Lead note: locator for the welding fixture, two per cell, 24 a year.

A worker slides a 70 kg weldment, hanging from a hoist, along a 36 mm spindle until its end face meets a flange. Your part sits on the spindle against that flange and centres the weldment's bore. The bore is 172 mm and 325 mm long. A separate pin sets the angle, a clamp draws the work flat on the flange, and the robot then finds each seam by touch, so a millimetre of play does no harm. A second, looser locator stands from 200 mm out.

The work must never jam, even when it comes on a little crooked, and spatter will get in. The part has to be joined firmly to the spindle.

A long close fit would jam on a crooked sleeve, and touch sensing makes it needless. So this is a short disc of 171 mm, which leaves 1 mm of play in the bore, and it is only 25 mm long. Of that, 15 mm are cylindrical: corner to corner they measure √(171² + 15²) = 171.7 mm, less than the bore, so the sleeve can't bind on them at any tilt. The last 10 mm taper at 30° to 159 mm, which catches the sleeve when it arrives up to 6 mm off centre.

It is turned from a sawn slice of S235 bar, with a 36.1 mm bore that slides over the spindle and is then welded to it. S235 welds without preheating, and at 70 kg the load on so large a surface needs nothing harder. At 4.2 kg, leaving it solid costs less than hollowing it. It stays unpainted, since paint would wear off at once where the work slides.

The part in FreeCAD (millimetres):

```python
"""Work spigot."""

import math

import FreeCAD as App
import Part
from FreeCAD import Vector

LEAD_IN = 0.5

SPINDLE_D = 36
WORK_BORE = 172
CONE_LONG = 10
CONE_ANGLE = 30
SPIGOT_D = WORK_BORE - 1
CONE_DROP = CONE_LONG * math.tan(math.radians(CONE_ANGLE))
SPIGOT_LONG = 25

bore_r = SPINDLE_D / 2 + 0.05
r = SPIGOT_D / 2

# A turned profile (r, z), anticlockwise, with a chamfer on each square outer corner.
WORK_SPIGOT = [
    (bore_r + LEAD_IN, 0),
    (r - LEAD_IN, 0),
    (r, LEAD_IN),
    (r, SPIGOT_LONG - CONE_LONG),
    (r - CONE_DROP, SPIGOT_LONG),
    (bore_r + LEAD_IN, SPIGOT_LONG),
    (bore_r, SPIGOT_LONG - LEAD_IN),
    (bore_r, LEAD_IN),
]

points = [Vector(x, 0, z) for x, z in WORK_SPIGOT]
profile = Part.Face(Part.makePolygon(points + [points[0]]))

result = profile.revolve(Vector(0, 0, 0), Vector(0, 0, 1), 360)
Part.show(result)
```
